- Function: tie an interrupter's moving stem to its push rod, so that a contact spring stays preloaded and the rod can pull the contacts open.
- Datum: the stem's lower end, measured downward. The stem is soft copper with an M10 hole, 25 mm deep.
- Against that end lies a spring seat, 9 mm high with a 10.1 mm bore, which must be clamped.
- A plug on the push rod guides the part in a 12 mm bore from 31 to 57 mm. Eight disc springs, 23 mm outside and 12.2 mm inside, fill 57 to 70.8 mm; the part must hold them from below.
- All this ends in a cup of 24 mm bore, its floor at 81.3 mm. The rod rises 3.5 mm against the part at each closing, and 5.5 mm at most.
- Loads: 1,110 N steady when open; about 4.5 kN at each trip, an estimate to be tested; 25,000 operations.
- It is tightened from below before the cup goes on.
- Yearly need: 3,600.

A headed bolt with a shoulder does everything here: it clamps the seat, slides in the plug and catches the disc springs.

The M10 stud enters the copper by 20 mm, two diameters, because copper is the weaker thread: even if clamping force and trip add up, it sees 10,500/(π × 10 × 20) = 17 MPa in shear. The steel stud then sees 10,500/58 = 181 MPa, which C45 bears.

The shoulder sits 9 mm below the stem, at the seat's lower face. Tightened to 12 N m, it clamps with about 12/(0.2 × 0.010) = 6,000 N, more than the trip's pull, so the joint does not work loose. Thread locker secures it.

The shank is 11.92 mm, a sliding fit in the plug. The head begins at 70.8 mm, just under the disc springs. At 23.5 mm across it supports them fully and still enters the 24 mm cup; at 5 mm thick it leaves 5.5 mm to the floor.

It is turned from bar, and a socket for a 6 mm key is broached into the head.

CAD program (OpenSCAD, mm):

```openscad
// Spring link. Screwed two diameters deep into the moving stem, at 12 N m with thread locker; its head holds the contact spring's preload through the cushion.
// The part is drawn with z = 0 at the stem's lower end and z upward, so the brief's depths are negative here.
// STEM_END, SPRING_Z, SOCKET_TOP and CUSHION_Z are heights above the breaker's underside.

$fn = 96;

STEM_END = 280;
SEAT_T = 3;
SEAT_H = 9;
CONTACT_SPRING_FITTED_LENGTH = 40;  // 1,110 N open, 1,640 N closed
SPRING_Z = STEM_END - SEAT_T - CONTACT_SPRING_FITTED_LENGTH;
PLUG_T = 6;
PLUG_L = 8;
CUSHION_DISC = [12.2, 23, 1.5];
CUSHION_CONE = 0.45;
CUSHION_PAIRS = 4;  // 4.4 kN/mm: a trip picks up the moving contact with 4.5 kN
PAIR_H = 2 * CUSHION_DISC[2] + CUSHION_CONE;
SOCKET_TOP = SPRING_Z - PLUG_T;
CUSHION_Z = SOCKET_TOP - PLUG_L - CUSHION_PAIRS * PAIR_H;
LINK_D = 12;
LINK_STUD = 20;
LINK_HEAD_D = 23.5;
LINK_HEAD_T = 5;
LINK_KEY = 6.1;
LINK_KEY_DEPTH = 5;
eps = 0.01;

module hexagon(flats) {
    circle(d = flats / cos(30), $fn = 6);
}

module link() {
    head = CUSHION_Z - STEM_END;
    r = LINK_D / 2 - 0.04;
    end = head - LINK_HEAD_T;

    difference() {
        // Half the section of a round piece, as [r, z].
        rotate_extrude()
            polygon([
                [0, LINK_STUD], [4, LINK_STUD], [5, LINK_STUD - 1], [5, -SEAT_H],
                [r, -SEAT_H], [r, head], [LINK_HEAD_D / 2, head],
                [LINK_HEAD_D / 2, end + 1], [LINK_HEAD_D / 2 - 1, end], [0, end]
            ]);

        // Turned half a facet, to keep its corners off the flats of the hexagon.
        translate([0, 0, end - eps])
            rotate(180 / $fn)
                cylinder(d = LINK_KEY, h = LINK_KEY_DEPTH + 2 + eps);

        translate([0, 0, end - eps])
            linear_extrude(LINK_KEY_DEPTH + eps)
                hexagon(LINK_KEY);
    }
}

link();
```
